In a fruit gripper each finger is carried by a crank and a parallel link. You design the lower plate that ties their outer ends to the finger. There are two per gripper, 40 a year, one turned over for the opposite hand.

From the crank's pin as datum, the link's pin lies 27 mm forward and 18 mm inward. Both pins are 4 mm, stand upright and must not turn in this plate; a second plate 5 mm above holds their other ends. The finger's centre line lies 21.2 mm inward. The finger is 8 mm wide, has a slot for your part reaching 22.8 mm ahead of the link's pin, and is held by two M3 screws 8.5 and 16.5 mm ahead of it.

The finger may be pushed outward with 50 N, 68 mm ahead of the link's pin. Juice and washing water reach everything.

The push has a long lever. About the crank's pin it is 50 × 95 N mm, and the link resists it only 20.7 mm away, so the link pulls with about 230 N. On a 4 mm pin in 3 mm plate that is 19 MPa, which is mild.

The tongue inside the finger is the weak section. It is 8 mm wide, like the finger, with a 3 mm thread through it. At the rear screw the bending stress is 50 × 59.5 / 30.3 = 98 MPa, even if the upper plate gave no help. Stainless 420 carries that and stands washing.

I laser cut the flat outline with 2 mm corner radii. The tongue ends 20 mm ahead of the link's pin, inside the slot. The 3 mm thickness gives the M3 screws six turns, so no nuts hang below. The pin holes are reamed together with the upper plate's, to 3.98 mm, so the pins press in and both plates line up.

The model, in CadQuery:

```python
"""Knuckle."""

import math
import cadquery as cq

PIN_GRIP = 0.02  # a pin that only its hole keeps in is pressed into one that is reamed this much smaller
CRANK_PIVOT = (122, 24)
LINK_PIVOT = (149, 6)
LINK_L = 40
SHUT = 6
KNUCKLE_PIN = (LINK_PIVOT[0] - CRANK_PIVOT[0], LINK_PIVOT[1] - CRANK_PIVOT[1])
KNUCKLE_T = 3
FINGER_W = 8
PAD_T = 3
FINGER_IN = LINK_PIVOT[1] + LINK_L * math.sin(math.radians(SHUT)) - FINGER_W / 2 - PAD_T  # the finger's centre line lies this far inward of the link's pin, so that the two fingers' pads meet when shut
FINGER_SCREWS = [(12.5 - 8 / 2, 0), (12.5 + 8 / 2, 0)]

t = KNUCKLE_T
screw_hole = 3

x, y = KNUCKLE_PIN
tongue = [(x + u, y - FINGER_IN + side * FINGER_W / 2) for u, side in ((-3, -1), (20, -1), (20, 1), (9, 1))]
outline = (
    cq.Sketch()
    .polygon([(-5, 5), (-5, -4), *tongue, (x + 4, y + 4), (4, 5), (-5, 5)])
    .vertices()
    .fillet(2)
)
plate = (
    cq.Workplane("XY", origin=(0, 0, -t / 2))
    .placeSketch(outline)
    .extrude(t)
    .faces(">Z")
    .workplane(origin=(0, 0, 0))
    .pushPoints([(0, 0), KNUCKLE_PIN])
    .hole(4 - PIN_GRIP)
    .pushPoints([(x + u, y - FINGER_IN + v) for u, v in FINGER_SCREWS])
    .hole(screw_hole)
)

result = plate
```
